Two ball-screw axes of an IC handling robot each need a housing that joins the servo motor to the screw's bearing block and encloses their coupling; that makes 120 a year. Taking the axis' mounting face as zero height and the block's front face as zero length, the screw's axis is 30 mm up and its end reaches 25 mm; a bearing retainer of 30 mm diameter stands 3.5 mm out of the block; the motor has a 30 mm pilot, four M3 screws on a 45 mm circle and a shaft 25 mm long, to end 1 mm from the screw; and M3 threads in the axis' base, behind the 26 mm thick block, lie at ±19.75 mm, 31 mm up, and ±16.5 mm, 4 mm up. The coupling, 19 mm in diameter, has two clamp screws facing the mounting face, 6.5 mm beside the axis; peak torque is 0.96 N m, and neighbours allow 25 mm to one side and nothing below the mounting face. One of the two axes has no neighbour at that side; its housing also holds a cable clamp there, with an M4 screw 16 mm out from the block's front face and 42 mm up.

Motor and screw must be in line, because a backlash-free coupling takes little offset. The retainer's rim and the motor's pilot both measure 30 mm, so a single straight bore centres both ends. It also leaves 5.5 mm round the coupling.

Shaft, gap and screw end add up to 25 + 1 + 25 = 51 mm, which is the housing's length. It is 48 mm wide, which leaves 1 mm to the neighbour at its side, and 50 mm high, which leaves 5 mm of wall above the bore.

It is milled from 6061-T6 bar and powder coated. Four tunnels run in from the motor's side and leave 6 mm under the screw heads. An M3 x 40 screw then passes this flange and the 26 mm block and has 8 mm left for the base, so one set of screws holds both pieces.

A slot of 8 x 21 mm in the mounting face lets a key reach both clamp screws of the coupling. This is done on the bench, before the axis is mounted.

The part in OpenSCAD (millimetres):

```openscad
// Slim motor mount.
// The mounting face is z = 0, and the motor lies toward -y. y = 0 is the back of the
// bearing block; the block's front face, from which the brief counts length, is y = -26.

$fn = 96;
eps = 0.01;

// rotations that point z that way
BACK = [-90, 0, 0];
FRONT = [90, 0, 0];
LEFT = [0, -90, 0];
SIDES = [-1, 1];

LEAD_IN = 0.5;
MOUNT_FLANGE = 6;
MOUNT_BEVEL = 0.6;

// where the slim mount's motor flange begins; they are milled as one
seam_at = 7;
seam_deep = 0.4;

// each hub of a coupling is drawn shut by a screw across its slit
clamp_at = 7.5;
key_slot = 8;

MOUNT_CLAMP = [-42, 42];  // y and z of the cable clamp's thread in the side, used on one of the two axes
clamp_bolt = 4;
clamp_pitch = 0.7;

axis = 30;
ports = [[19.75, 31], [16.5, 4]];
port_clear = 3.4;
port_counterbore = 6;
block = 26;
mount = 51;
mount_half = 24;
mount_high = 50;
retainer = 30;  // the motor's pilot has the same bore
clamp = 6.5;
pcd = 45;
motor_bolt = 3;
motor_pitch = 0.5;
motor_flange = 5;
shaft_l = 25;

face = -block - mount;
coupling_middle = face + shaft_l + 0.5;

module hole(spot, way, d, depth) {
    translate(spot) rotate(way) translate([0, 0, -eps])
        cylinder(d = d, h = depth + eps);
}

// Blind threads, drilled two pitches deeper.
module tapped(spot, way, d, pitch, depth) {
    hole(spot, way, d, depth);
    hole(spot, way, d - pitch, depth + 2 * pitch);
}

// Holes for cap screws that leave grip under the head.
module counterbored(spot, way, clear, head, depth, grip) {
    hole(spot, way, clear, depth + eps);
    hole(spot, way, head, depth - grip);
}

module lead_in(spot, way, d) {
    translate(spot) rotate(way) translate([0, 0, -eps])
        cylinder(r1 = d / 2 + LEAD_IN + eps, r2 = d / 2, h = LEAD_IN + eps);
}

// A rounded long edge of the housing, bevelled at the motor's face.
module corner(x, z, r) {
    translate([x, face, z]) rotate(BACK) {
        cylinder(r1 = r - MOUNT_BEVEL, r2 = r, h = MOUNT_BEVEL);
        translate([0, 0, MOUNT_BEVEL]) cylinder(r = r, h = mount - MOUNT_BEVEL);
    }
}

module housing() {
    hull()
        for (side = SIDES) {
            corner(side * (mount_half - 1), 1, 1);
            corner(side * (mount_half - 3), mount_high - 3, 3);
        }
}

difference() {
    housing();

    hole([0, -block, axis], FRONT, retainer, mount + eps);
    lead_in([0, -block, axis], FRONT, retainer);
    lead_in([0, face, axis], BACK, retainer);

    // servo flange: bolt circle of the frame size
    off = pcd / 2 / sqrt(2);
    for (u = SIDES, v = SIDES)
        tapped([u * off, face, axis + v * off], BACK, motor_bolt, motor_pitch, motor_flange + 2);

    for (p = ports, side = SIDES)
        counterbored([side * p[0], face, p[1]], BACK, port_clear, port_counterbore, mount, MOUNT_FLANGE);

    // key slot
    translate([clamp, coupling_middle, -eps])
        linear_extrude(axis + eps)
            offset(r = 3.5)
                square([key_slot - 7, 2 * (clamp_at + 3) - 7], center = true);

    tapped([mount_half, MOUNT_CLAMP[0], MOUNT_CLAMP[1]], LEFT, clamp_bolt, clamp_pitch, 7.5);

    // seam
    translate([0, face + seam_at, mount_high])
        rotate([90, 0, 90])
            linear_extrude(2 * mount_half + 2, center = true)
                polygon([[-seam_deep - eps, eps], [0, -seam_deep], [seam_deep + eps, eps]]);
}
```
